- Carries a prosthetic thumb, which the wearer swings by hand between two places.
- Datum: wrist face centre; x to the index side, y out of the palm, z to the fingers.
- Chassis: face y 3, M3 threads at x 9.5 and 18.5, z 17.5.
- Swing axis: along z at x 21, y 19, on a 3 mm shoulder screw. The thumb's fork has faces at z 21.9 and 31.1, is 8.8 mm wide, and swings 68° from -3°.
- A sprung ball, radius 1.75 mm, at z 25.2 comes out of a fork face 6.7 mm from the axis and must click at both ends.
- The first end must be adjustable; the second is fixed.
- A 2 x 2 mm magnet faces the fork's sensor at x 18.6, y 10.9, z 31.
- A 12 mm motor lies behind: axis x 13.4, y 0, end at z 29.
- The thumb's lead runs along y past x 5, z 24, and is tied to the mount at y 12.5, in reach through the palm cover's window.
- Load: 40 N on the thumb tip, with a lever of up to 124 mm about the lug's middle.
- 600 a year.

The thumb's 40 N becomes 5.0 N m on a 3 mm screw in a bore only 9 mm long. The edge pressure is about 6 × 5,000 / (3 × 81) = 123 MPa, on a joint that swings every day, and a steel ball runs over the same lug. That asks for a hard surface: 420 stainless, milled, hardened to 50 HRC, with the bore ground afterwards to 3.02 mm.

The lug is round, 6.5 mm in radius, so the ball rides on it evenly and drops 0.8 mm into a notch at each end. A post beside it holds an M3 set screw as the adjustable stop; a horn on the other side is the fixed one.

The foot is 4 mm thick, with two countersunk M3 screws. Its underside is relieved to y 6.4 over the motor, whose top is at y 6. A lip at the post's root takes the tie for the thumb's lead.

The part in build123d (millimetres):

```python
"""Thumb mount."""

import math
from collections import namedtuple
from build123d import *

PLAN = Plane.XZ
X, Y, Z = Vector(1, 0, 0), Vector(0, 1, 0), Vector(0, 0, 1)
Bore = namedtuple("Bore", "at way d depth kind mouth blind pitch", defaults=("drilled", 0, False, 0))
PITCH = {2: 0.4, 3: 0.5, 4: 0.7, 6: 1, 11: 0.5, 20: 1}
CLEAR = {2: 2.3, 3: 3.3, 4: 4.5}
SUNK = {2: 4.5, 3: 6.7, 4: 9}  # ISO 10642 heads
AXLE = 3
CHASSIS_Y = (-10, 3)
TONGUE = 8.8
SWING_AT, OPPOSED, SWING_RANGE = (21, 19), -3, 68  # its axis; its bearing in the tripod grip; degrees from there to lateral
LUG_R, LUG_Z, MOUNT_TOP, MOUNT_SCREWS = 6.5, (22, 31), 7, [(9.5, 17.5), (18.5, 17.5)]
MOUNT_RELIEF = (7.6, 19.2, 26.5, 6.4)  # over the end of the middle finger's motor: x, x, z and y
HORN = (6.7, 36, 2.5)
DETENT_R = 1.8
DETENT_DEPTH = 0.8
TRIM_POST = (12.4, 15.6, 30.5)
TRIM_AT = (27.8, 26.5)
EAR_TAIL = 6
SENSOR = (3.2, 4, 1.6)


def turned(point, degrees):
    """A point (x, y) turned about the origin by so many degrees, clockwise as seen from +z."""
    c, s = math.cos(math.radians(degrees)), math.sin(math.radians(degrees))
    return point[0] * c + point[1] * s, point[1] * c - point[0] * s


def plus(a, b, times=1):
    return tuple(u + times * v for u, v in zip(a, b))


def outline(*corners):
    """A face with these corners, (u, v) or (u, v, radius)."""
    points, runs = [Vector(*c[:2]) for c in corners], []
    for k, corner in enumerate(corners):
        p, radius = points[k], corner[2] if len(corner) > 2 else 0
        a, b = (points[k - 1] - p).normalized(), (points[(k + 1) % len(points)] - p).normalized()
        half = math.radians(a.get_angle(b)) / 2
        runs.append((p + a * (radius / math.tan(half)), p + (a + b).normalized() * (radius / math.sin(half) - radius), p + b * (radius / math.tan(half))) if radius else (p,))
    return closed(runs)


def belt(*wheels):
    """A face bounded like a belt laid anticlockwise round these wheels (u, v, radius); a negative radius presses it in."""
    normals, runs = [], []
    for a, b in zip(wheels, wheels[1:] + wheels[:1]):
        normals.append(math.atan2(b[1] - a[1], b[0] - a[0]) - math.acos((a[2] - b[2]) / math.dist(a[:2], b[:2])))
    for k, (u, v, radius) in enumerate(wheels):
        sweep = (normals[k] - normals[k - 1]) % math.copysign(math.tau, radius)
        runs.append([Vector(u + radius * math.cos(t), v + radius * math.sin(t)) for t in (normals[k - 1], normals[k - 1] + sweep / 2, normals[k])][:3 if radius else 1])
    return closed(runs)


def closed(runs):
    """The face inside arcs (three points) and corners (one), joined by straight lines."""
    edges = []
    for run, after in zip(runs, runs[1:] + runs[:1]):
        edges += [Edge.make_three_point_arc(*run)] if len(run) == 3 else []
        edges += [Edge.make_line(run[-1], after[0])] if (after[0] - run[-1]).length > 1e-6 else []
    face = Face(Wire(edges))
    return face if face.normal_at().Z > 0 else -face


def through(face, y0, y1, lean=0):
    """A plan outline drawn out from y0 to y1; it drops toward the wrist by lean degrees."""
    return Solid.extrude(PLAN.offset(-y0) * face, (0, y1 - y0, -abs(y1 - y0) * math.tan(math.radians(lean))))


def spun(*corners, at=Plane.XY):
    """A profile (radius, z) turned about z."""
    return at * Solid.revolve(PLAN * outline(*corners), 360, Axis.Z)


def pitch_of(hole):
    return (hole.pitch or PITCH[hole.d]) if hole.kind == "tapped" else 0


def bored(holes):
    """What these holes take away: lead-in, bore, and under a blind thread the core hole with its point."""
    solids = []
    for h in holes:
        r, core, floor = h.d / 2, (h.d - pitch_of(h)) / 2, h.depth + 2.5 * pitch_of(h) * h.blind
        mouth = [(h.mouth / 2, 0), (r, h.mouth / 2 - r)] if h.mouth else [(r, 0)]
        below = [(core, h.depth), (core, floor)] if floor > h.depth else []
        solids.append(spun((0, 0), *mouth, (r, h.depth), *below, (0, floor + core * math.tan(math.radians(20)) * (h.blind and h.kind != "flat")), at=Plane(h.at, z_dir=h.way)))
    return solids


def about_swing(radius, bearing):
    """A point (x, y) of the hand at this distance from the swing axis; bearing 0 is the opposed thumb's side."""
    return plus(SWING_AT, turned((0, radius), bearing))


MAGNET_AT = plus(SWING_AT, turned((SENSOR[0] / 2 - TONGUE / 2, -EAR_TAIL - SENSOR[1] / 2), OPPOSED))
MOUNT_HOLES = [Bore((*SWING_AT, LUG_Z[0]), Z, AXLE + 0.02, LUG_Z[1] - LUG_Z[0], mouth=AXLE + 0.6),  # ground after hardening
               Bore((*MAGNET_AT, LUG_Z[1]), -Z, 2.1, 2, "flat", blind=True), Bore((TRIM_POST[0], *TRIM_AT), X, 3, TRIM_POST[1] - TRIM_POST[0], "tapped", 3.4),
               *(Bore((x, MOUNT_TOP, z), -Y, CLEAR[3], MOUNT_TOP - CHASSIS_Y[1], mouth=SUNK[3]) for x, z in MOUNT_SCREWS)]


def swing_track():
    """What the bracket sweeps from the trim post to the horn; the ball's notch at each end runs on into the corner."""
    half, notch, lateral, face = TONGUE / 2, LUG_R - DETENT_DEPTH + DETENT_R, OPPOSED + SWING_RANGE, TRIM_POST[1] - SWING_AT[0]
    corners = {OPPOSED: (face + 1.6, LUG_R), lateral: turned((half - 1.6, LUG_R), lateral)}
    with BuildSketch() as track:
        add(outline((0, 0), (face, LUG_R), (face, 20), *(turned((half, y), lateral) for y in (20, LUG_R))))
        Circle(LUG_R, mode=Mode.SUBTRACT)
        for bearing, corner in corners.items():
            add(belt((*turned((0, notch), bearing), DETENT_R), (*corner, 1.6)))
    return Pos(*SWING_AT, LUG_Z[0]) * track.sketch


(x0, z0), (x1, _), (post0, post1, crest) = *MOUNT_SCREWS, TRIM_POST
x0, x1, z0, sole, (out, past, r) = x0 - 4.5, x1 + 4.5, z0 - 4.5, CHASSIS_Y[1], HORN
lip = [(post0 - 1.9, MOUNT_TOP + 1.9, -1.9), (x0 + 2.9, MOUNT_TOP + 7.5, 1.2)]  # for the tie of the thumb's lead, in reach through the palm cover's window
lug = belt((x0, sole, 0), (x1, sole, 0), (x1, MOUNT_TOP, 0), (x1 - 0.3, MOUNT_TOP + 2.1, -2.1), (*about_swing(out, OPPOSED + SWING_RANGE + past), r),
           (*about_swing(out, SWING_RANGE / 2), r), (post1, crest - 1, 1), (post0 + 0.6, crest - 0.6, 0.6), *lip)
track = swing_track()
with BuildPart() as mount:
    add(through(outline((x0, z0, 4.5), (x1, z0, 4.5), (x1, LUG_Z[1]), (x0, LUG_Z[1])), sole, MOUNT_TOP))
    extrude(Pos(0, 0, LUG_Z[0]) * lug, LUG_Z[1] - LUG_Z[0])
    extrude(track, LUG_Z[1] - LUG_Z[0], mode=Mode.SUBTRACT)
    left, right, start, roof = MOUNT_RELIEF
    add(through(outline((left, start, 2.2), (right, start, 2.2), (right, LUG_Z[1] + 1), (left, LUG_Z[1] + 1)), sole, roof), mode=Mode.SUBTRACT)
    add(bored(MOUNT_HOLES), mode=Mode.SUBTRACT)

result = mount.part
```
